The swimmer's left hand holds a hollow grip between a scooter's pod and its left thruster. This is the grip's upper half; a lower half meets it on a plane through the datum that falls 25.5° outboard. Datum: grip's centre at the pod's flank, x outboard, y aft, z up.

The pod's 3 mm wall stands at x 0, turned 12.5° from square, and closes round the grip from above and below. The thruster is a 116 mm cylinder. Its axis crosses x 153 at y 0, z -43.5, turned 17.5° from y. Both this axis and the pod's wall run outboard toward the rear. It offers a 4 mm plate at that height, with a fixing at (81, -2).

A 21 x 18 mm button at x 9.5 slides 3 mm aft from its stop at y -9. Behind it sits a sensor cup, 15 x 14 mm, from y -4.2 to 3.8, with a 1.2 mm flange at its rear. The button's travel ends on the cup, so the grip takes the finger's push there. The sensor's 2.5 mm lead leaves the cup's rear above the seam and turns inboard, through the grip into the pod.

The hand pulls 90 N aft. Bare, wet hands, sea water, sun. 12,000 a year.

Strength is not the problem here. With 90 N at the middle of some 103 mm the bending is about 2.3 N m, and both halves together, some 2,000 mm3, see about 1.2 MPa. So ABS with a 2.4 mm wall will do, in a dark, UV-stabilised grade because of the sun, moulded with the pull upward from the seam.

The section is an oval of 37 x 26 mm, with three hollows 1.3 mm deep at 20 mm pitch along the grip, so that wet fingers don't slide down the slope. The inside doesn't follow the hollows, so at their bottoms, beside the seam, only 1.1 mm of wall is left. The modulus there is some 1,500 mm3, and 90 N gives about 1.5 MPa. A finger's 30 N, half on each half's edge, bends the wall itself with some 10 MPa. ABS yields near 40 MPa, so it holds.

At the pod a flange stands 2.2 mm proud inside the wall, so the grip can't be drawn out. At the thruster the end is cut to the cylinder and flares slightly. A boss lands on the plate there, and a second one, at x 33, ties the halves together. Both have blind holes, so the screws come from below and none shows on top.

A raised frame surrounds the button with 0.25 mm of play, and its guide gives the stop. Ribs on both sides of the cup's flange hold the sensor in place.

CAD program (FreeCAD, mm):

```python
"""Left handle top."""

import math
import FreeCAD as App
import Part
from FreeCAD import Vector

DRAFT, RIB_DRAFT = 1.0, 0.6
RIB = 1.6
SMALL_PILOT, SMALL_BOSS = 2.3, 6.6  # 2.9 tapping screws
THRUSTER_X, TOE_IN = 190, 5
DUCT_R = 58
DUCT_OUTSIDE = [(57.6, 3), (DUCT_R, 14), (57.7, 45), (56.9, 85), (55.8, 118)]
TONGUE_T = 4
HANDLE_ROOT = (47, 43, 101.5)
HANDLE_SWEEP, HANDLE_DROOP, HANDLE_L = 12.5, 25.5, 93
HANDLE_HALF_DEPTH, HANDLE_HALF_H, HANDLE_FULLNESS, HANDLE_WALL = 18.5, 14.5, 2.7, 2.4
FINGERS_X, FINGER_PITCH, FINGER_DEPTH = 37, 18, 1.3
FLARE, FLARE_L = 2, 6
HANDLE_START, HANDLE_FLANGE, HANDLE_FLANGE_T = -5.2, 2.2, 1.7
TONGUE_SCREW = (81, -2)
GRIP_SCREW = (33, 4)
TRIGGER_X, TRIGGER_W, TRIGGER_H, TRIGGER_R = 9.5, 21, 18, 3
FRAME_Y = -22
FRAME_WALL = 1.9
TRIGGER_PLAY = 0.25
TRIGGER_TRAVEL = 3
GUIDE_END_Y = -9
STOP_T = 1.8
CUP = (15, 14, 8)
CUP_FLANGE = 1.2
GUSSET_X, GUSSET_SHORT = 6.5, 3.2  # behind the cup; the one beside the sensor's lead is short


def tan(angle):
    return math.tan(math.radians(angle))


def polar(r, angle):
    return r * math.cos(math.radians(angle)), r * math.sin(math.radians(angle))


def oval(half_w, half_h, fullness, count=24):
    """Points round a full oval."""
    points = []
    for k in range(count):
        c, s = polar(1, 360 * (k + 0.5) / count + 90)
        r = (abs(c) ** fullness + abs(s) ** fullness) ** (-1 / fullness)
        points.append((half_w * r * c, half_h * r * s))
    return points


def skin(rings, ruled=False):
    """A smooth solid through closed rings of points; each ring is drawn as two curves that meet at its first point and at split."""
    model = rings[len(rings) // 2]
    split = len(model) // 2
    knots = [0.0]
    for a, b in zip(model, model[1:] + model[:1]):
        knots.append(knots[-1] + (b - a).Length)
    wires = []
    for ring in rings:
        edges = []
        for start, end, pull in ((0, split, 1), (split, len(ring), 0.99)):
            curve = Part.BSplineCurve()
            curve.interpolate(Points=ring, PeriodicFlag=True, Parameters=knots)
            curve.setNotPeriodic()
            curve.segment(knots[start], knots[end])
            if pull != 1:  # tangent, but two edges to the loft
                last = curve.NbPoles
                for tip, near in ((1, 2), (last, last - 1)):
                    p = curve.getPole(tip)
                    curve.setPole(near, p + (curve.getPole(near) - p) * pull)
            edges.append(curve.toShape())
        wires.append(Part.Wire(edges))
    return Part.makeLoft(wires, True, ruled, False, 8)


def peg(x, y, z, to, d, draft=RIB_DRAFT):
    """An upright boss or hole, d across at z, that widens by the draft on its way to the other height."""
    h = abs(to - z)
    return Part.makeCone(d / 2, d / 2 + h * tan(draft), h, Vector(x, y, z), Vector(0, 0, math.copysign(1, to - z)))


def pad(x, y, z, to, w, l, draft=RIB_DRAFT):
    """An upright block, rib or pocket, w by l at z, that widens by the draft on its way to the other height."""
    ends = []
    for height, more in ((z, 0), (to, abs(to - z) * tan(draft))):
        u, v = w / 2 + more, l / 2 + more
        corners = [(-u, -v), (u, -v), (u, v), (-u, v), (-u, -v)]
        ends.append(Part.makePolygon([Vector(x + a, y + b, height) for a, b in corners]))
    return Part.makeLoft(ends, True, True)


def duct_body(more=0.0):
    """The duct's outside, filled and run on past both ends."""
    points = [Vector(r + more, y, 0) for r, y in DUCT_OUTSIDE]
    (r0, y0), (r1, y1) = (points[0].x, points[0].y), (points[-1].x, points[-1].y)
    side = Part.BSplineCurve()
    side.interpolate(points)
    ends = Part.makePolygon([Vector(r, y, 0) for r, y in
                             [(r1, y1), (r1 - 0.7, y1 + 20), (0, y1 + 20), (0, y0 - 20), (r0 - 1, y0 - 20), (r0, y0)]])
    profile = Part.Face(Part.Wire([side.toShape()] + ends.Edges))
    return profile.revolve(Vector(0, 0, 0), Vector(0, 1, 0), 360).rotated(Vector(0, 0, 0), Vector(0, 1, 0), 45)


def handle_z(x):
    return -x * tan(HANDLE_DROOP)


def handle_ring(x, more=0.0, hollow=0.0, flare=0.0):
    """The handle's section at x; it lies parallel to the pod's flank at one end and to the duct's at the other."""
    skew = tan(HANDLE_SWEEP + TOE_IN * min(max(x / HANDLE_L, 0), 1))
    ring = []
    for y, z in oval(HANDLE_HALF_DEPTH + more + flare, HANDLE_HALF_H + more / polar(1, HANDLE_DROOP)[0] + 0.6 * flare, HANDLE_FULLNESS):
        y += hollow * max(-y / HANDLE_HALF_DEPTH, 0) ** 3
        ring.append(Vector(x + y * skew, y, handle_z(x + y * skew) + z + 0.4 * flare))
    return ring


def handle_body():
    """The grip with its three finger hollows, flaring out at the duct."""
    rings = []
    for x in (HANDLE_START + 3 * k for k in range(36)):
        finger = (x - FINGERS_X) / FINGER_PITCH
        hollow = FINGER_DEPTH * math.cos(math.pi * finger) ** 2 * (-0.5 < finger < 2.5)
        flare = max(x - HANDLE_L + FLARE_L, 0) / FLARE_L
        rings.append(handle_ring(x, 0, hollow, FLARE * (flare ** 2 if flare < 1 else 2 * flare - 1)))
    return skin(rings)


def handle_prism(more, start, end):
    return skin([handle_ring(start, more), handle_ring(end, more)], ruled=True)


def under_grip():
    """All that lies under the handle's seam."""
    return Part.makeBox(300, 200, 100, Vector(-100, -100, -100)).rotated(Vector(0, 0, 0), Vector(0, 1, 0), HANDLE_DROOP)


def trigger_prism(more, y0, y1, x=0.0):
    """The trigger's outline, whose sides stand upright on the sloping handle, from y0 to y1."""
    w, h = TRIGGER_W / 2 + more, TRIGGER_H / 2 + more / polar(1, HANDLE_DROOP)[0]
    lean = h * tan(DRAFT)
    corners = [(w - lean, h), (lean - w, h), (-w, 0), (lean - w, -h), (w - lean, -h), (w, 0), (w - lean, h)]
    outline = Part.makePolygon([Vector(x + u, y0, handle_z(x + u) + v) for u, v in corners])
    prism = Part.Face(outline).extrude(Vector(0, y1 - y0, 0))
    round_ones = [e for e in prism.Edges
                  if e.BoundBox.YLength > 1 and abs(e.CenterOfMass.z - handle_z(e.CenterOfMass.x)) > 1]
    return prism.makeFillet(max(TRIGGER_R + more, 0.8), round_ones)


THRUSTER = App.Placement(Vector(THRUSTER_X, 0, DUCT_R), App.Rotation(Vector(0, 0, 1), -TOE_IN))
HANDLE = App.Placement(Vector(*HANDLE_ROOT), App.Rotation(Vector(0, 0, 1), HANDLE_SWEEP))
HANDLE_JOINTS = [(*TONGUE_SCREW, DUCT_R - HANDLE_ROOT[2], TONGUE_T), (*GRIP_SCREW, round(handle_z(GRIP_SCREW[0]) - 2), 0)]  # x, y, z, and what lies between the halves
CUP_Y = GUIDE_END_Y + STOP_T + TRIGGER_TRAVEL

far, cup_z = 60, handle_z(TRIGGER_X)
frame = TRIGGER_PLAY + FRAME_WALL

flange = pad(0, 0, 22, -8, HANDLE_FLANGE_T, 60).rotated(Vector(0, 0, 0), Vector(0, 0, 1), -HANDLE_SWEEP).translated(Vector(HANDLE_START, 0, 0))
flange = flange.common(handle_prism(HANDLE_FLANGE, HANDLE_START - 3, HANDLE_START + 3))

# guide of the trigger, and the ribs either side of the sensor cup's flange
slim = 2 * 8 * tan(RIB_DRAFT)
guide = pad(TRIGGER_X, GUIDE_END_Y - 6, cup_z - 8, cup_z + 25, TRIGGER_W + 2 * frame - 0.8 - slim, 11.8 - slim)
flange_y = CUP_Y + CUP[2] - CUP_FLANGE / 2
ribs = [pad(TRIGGER_X, flange_y + step * (CUP_FLANGE / 2 + RIB / 2 + 0.15), cup_z - 8, cup_z + 20, CUP[0] + 7, RIB - 0.3) for step in (1, -1)]
behind = CUP_Y + CUP[2] + RIB / 2
for step, length in ((1, HANDLE_HALF_DEPTH), (-1, GUSSET_SHORT)):
    ribs.append(pad(TRIGGER_X + step * GUSSET_X, behind + length / 2, cup_z - 8, cup_z + 20, RIB - 0.3, length))
inside = guide.fuse(ribs).removeSplitter().cut(under_grip())
bosses = [peg(x, y, z + between / 2, far, SMALL_BOSS) for x, y, z, between in HANDLE_JOINTS]
inside = inside.fuse(bosses).removeSplitter()
inside = inside.common(handle_prism(-HANDLE_WALL / 2 - 0.4, HANDLE_START + 1, HANDLE_L))

half = handle_body()
half = half.fuse([flange, trigger_prism(frame, FRAME_Y, GUIDE_END_Y - 2, x=TRIGGER_X)])
half = half.cut(handle_prism(-HANDLE_WALL, HANDLE_START - 4, HANDLE_L + 12))
half = half.cut(duct_body(0.1).transformed((HANDLE.inverse() * THRUSTER).toMatrix()))
half = half.cut(under_grip())
half = half.fuse(inside)
half = half.cut(trigger_prism(TRIGGER_PLAY, FRAME_Y - 1, GUIDE_END_Y + 1, x=TRIGGER_X))
half = half.cut(pad(TRIGGER_X, CUP_Y + CUP[2] / 2 - 0.3, cup_z + CUP[1] / 2 + 0.1, cup_z - 12, CUP[0] + 0.2, CUP[2] - 0.6))
half = half.cut(pad(TRIGGER_X, CUP_Y + CUP[2] + 1.5, cup_z + 5.5, cup_z - 12, 11, 5))
for x, y, z, between in HANDLE_JOINTS:
    half = half.cut(peg(x, y, handle_z(x) + HANDLE_HALF_H - HANDLE_WALL - 0.8, z - 1, SMALL_PILOT - 0.2))

result = half
Part.show(result)
```
